A light robot figure, about 276 g, stands on a table while a child pokes keys on its chest. It must stay where it is and not scratch the table. It stands on two of these pieces, one near the front edge of its base and one near the back.

- Each seat in the base is level and 38.4 mm long. After about 5 mm from its inner step it runs out over the base's rounded edge.
- The seat lies 0.8 mm above the lowest point of the base, where small moulding stubs remain. That point must stay at least 0.5 mm off the table.
- A key press pushes the figure level with up to 1.3 N.
- The push tips the figure backward over the rear piece, so the support should reach as far out as the seat allows.
- Quantity: 100,000 a year.

The figure weighs 2.7 N, so a 1.3 N push needs a friction coefficient of about 0.5. Hard plastic on a smooth table doesn't give that reliably; rubber does, and it spares the surface.

The pad is 1.6 mm thick. Less the seat's 0.8 mm, that holds the base 0.8 mm off the table, clear of the stubs. It is 5 mm wide, which uses the level part of the seat right out to where the edge rounds off, and so puts the tipping line as far back as it can go. At 38 mm long it fits the seat with 0.2 mm at each end and steadies the figure sideways.

Corners of 2 mm radius are harder to peel up than square ones. I cut it from self-adhesive sheet on a steel-rule die, and the same piece serves front and back.

The part in CadQuery (millimetres):

```python
"""Foot pad."""

import cadquery as cq

PAD_L = 38
PAD_W = 5
PAD_T = 1.6
PAD_R = 2

result = (
    cq.Workplane("XY")
    .rect(PAD_L, PAD_W)
    .extrude(PAD_T)
    .edges("|Z")
    .fillet(PAD_R)
)
```
